A robot's welding torch needs an inner conductor that also brings shielding gas and a 3.2 mm wire liner to the tip. It starts at the bottom of a brass foot's socket, 14 mm in bore and 19 deep, to which it is brazed. It ends 164 mm further along the foot's axis and 30 mm to the side, pointing 28 degrees off that axis, where a tip holder screws in with M10 x 1, 10 mm long. An insulating sleeve and an 18 mm steel jacket with a 16 mm bore cover it over the bend. Current is 350 A at 60 % duty, close to a hot arc. We make 3,000 torches a year.

350 A at 60 % duty heats like 270 A without a break. A copper tube of 14 mm with a 2.5 mm wall has 90 mm² of section, so it carries 3.0 A/mm², and 3.6 where the end thread thins the wall. Its 9 mm bore leaves 56 mm² round the liner for the gas. That bore is also the core size of M10 x 1, so the end is tapped without boring, 12 mm deep.

The tube runs straight for 88 mm, bends through 28 degrees on a radius of 80 mm and ends in a 44 mm straight. The radius is nearly six diameters, gentle enough for the tube to stay round and the liner to slide. Sleeve and jacket could not pass the finished bend closely, so they go on while the tube is straight, and all three are bent together.

CAD program (FreeCAD, mm):

```python
"""Torch neck. It carries the welding current, and the gas round the wire's liner. Its sheath and the steel jacket are slid on straight, and the three are bent as one.

z runs along the foot's axis, with the bottom of the foot's socket at z = 232; the neck bends toward -y.
"""

import FreeCAD as App
import Part
from FreeCAD import Vector

socket = 232
d, wall = 14, 2.5
straight = 88
radius = 80
angle = 28
tail = 44
X, Z = Vector(1, 0, 0), Vector(0, 0, 1)

NECK_BEND = Vector(0, 0, socket + straight)
BEND_CENTRE = NECK_BEND + Vector(0, -radius, 0)
NECK_END = App.Placement(BEND_CENTRE, App.Rotation(X, angle)) * App.Placement(Vector(0, radius, tail), App.Rotation())
NECK_THREAD = (10, 1, 12)


def make_swan(d, bore, start, end):
    """A tube along the neck, from z = start to end beyond the neck's end."""
    run = Part.makeCylinder(d / 2, NECK_BEND.z - start, Vector(0, 0, start))
    profile = Part.Face(Part.Wire(Part.makeCircle(d / 2, NECK_BEND, Z)))
    bend = profile.revolve(BEND_CENTRE, X, angle)
    last = Part.makeCylinder(d / 2, tail + end, Vector(0, 0, -tail)).transformed(NECK_END.toMatrix())
    swan = run.fuse([bend, last]).removeSplitter()
    if bore:
        swan = swan.cut(make_swan(bore, 0, start, end))
    return swan


neck = make_swan(d, d - 2 * wall, socket, 0)
thread = Part.makeCylinder(NECK_THREAD[0] / 2, NECK_THREAD[2], Vector(0, 0, 0), -Z)
neck = neck.cut(thread.transformed(NECK_END.toMatrix()))

result = neck
Part.show(result)
```
